A motor controller on an aircraft's arm passes 4.6 kW in hover and loses perhaps 2% of it as heat, about 90 W. This part closes the opening it goes in by, holds it and cools it in the propellers' downwash. The opening is 120 mm long and 54 mm high, in a flat upright face of 140 × 88 mm. Motors 152 mm across, above and below, overhang this face by 13 mm. Round the opening's centre lie four M4 threads, 96 × 76 mm apart. The controller, 96 × 50 mm, has two M3 threads 76 mm apart on the level centre line. Two signal lights, 22 × 48 × 10 mm, show outward 54 mm to either side of centre, each with a lead to the inside. Rain and dust must stay out; 400 are wanted a year.

Heat has to pass straight from the controller to the air, so the cover itself is the heat sink: 6061-T6, milled from flat bar with a flat inner face.

It measures 136 × 86 mm, just inside the flat it sits on. The rim is 4 mm thick for the M4 screws, and a 56 mm high band in the middle stands 12 mm thick. Nine upright slots, 4.8 mm wide, are cut in that band down to the level of the rim, so the downwash runs along them. Walls no taller than the band, 8 mm, would add 9 × 2 × 8 × 56 = 8,100 mm² to a face of 11,700 mm². That is too little: at 50 W/m²K, fair for a wash of some 10 m/s, 90 W from these 19,800 mm² would mean a rise of about 90 K, or 120 °C on a 30 °C day, and the motor above would shield the slots besides. So the eight walls between the slots stand 30 mm tall. The further 22 mm add 8 × 2 × 22 × 56 = 19,700 mm² and 72 g. From 39,500 mm² the rise is about 46 K, or 76 °C on that day, if all of it meets the wash. The outer 21 mm of the walls stand out past the motors, but the inner 9 mm are still shielded, so the temperature rise still has to be measured. The slots run out over the rim, so a disc cutter can reach their floor.

The band stays solid beyond the slots. There the M3 screws pass through, and pockets hold the lights with 5 mm of metal left beneath and a 4.5 mm hole for each lead. Those holes, the screws and the rim need sealant, as there is no gasket. The tall walls begin to hide each light from anyone about 40° off square on their side of it, and hide all of it beyond about 62°.

The model, in build123d:

```python
"""Controller cover."""

from build123d import *

Z = Vector(0, 0, 1)
CLEAR = {3: 3.4, 4: 4.5, 5: 5.5, 6: 6.6, 8: 9}
POD_SIDE_SCREWS = (96, 76)
COVER, COVER_FLANGE, COVER_BLOCK, FIN_PITCH, FIN_SLOT, FIN_COUNT = (136, 86, 12), 4, 56, 7.5, 4.8, 9
FIN_HEIGHT = 30  # of the walls between the slots, which stand out past the motors into the downwash
LENS, LENS_Y, LENS_FLOOR = (22, 48, 10), 54, 5
ESC_SCREWS = 76


def cut_hole(at, way, d, depth):
    add(Solid.make_cylinder(d / 2, depth, Plane(Vector(at), z_dir=Vector(way))), mode=Mode.SUBTRACT)


def grid(length, width):
    return [(u * length / 2, v * width / 2) for u, v in ((1, 1), (-1, 1), (-1, -1), (1, -1))]


FINS = [FIN_PITCH * (k - (FIN_COUNT - 1) / 2) for k in range(FIN_COUNT)]
LENS_POCKET = (LENS[0] + 0.2, LENS[1] + 0.2, 3.5)

with BuildPart() as part:
    with BuildSketch():
        RectangleRounded(*COVER[:2], 6)
    extrude(amount=COVER_FLANGE)
    with BuildSketch(Plane.XY.offset(COVER_FLANGE)):
        Rectangle(COVER[0], COVER_BLOCK)
        with Locations(*[(x, 0) for x in FINS]):
            Rectangle(FIN_SLOT, COVER_BLOCK, mode=Mode.SUBTRACT)
    extrude(amount=COVER[2] - COVER_FLANGE)
    with BuildSketch(Plane.XY.offset(COVER[2])):  # the walls rise above the band
        with Locations(*[((a + b) / 2, 0) for a, b in zip(FINS, FINS[1:])]):
            Rectangle(FIN_PITCH - FIN_SLOT, COVER_BLOCK)
    extrude(amount=COVER_FLANGE + FIN_HEIGHT - COVER[2])
    with BuildSketch(Plane.XY.offset(LENS_FLOOR)):
        with GridLocations(2 * LENS_Y, 0, 2, 1):
            RectangleRounded(*LENS_POCKET)
    extrude(amount=COVER[2], mode=Mode.SUBTRACT)
    for x, y in grid(*POD_SIDE_SCREWS):
        cut_hole((x, y, 0), Z, CLEAR[4], COVER[2])
    for way in (1, -1):
        cut_hole((way * ESC_SCREWS / 2, 0, 0), Z, CLEAR[3], COVER[2])
        cut_hole((way * LENS_Y, 0, 0), Z, CLEAR[4], COVER[2])

result = part.part
```
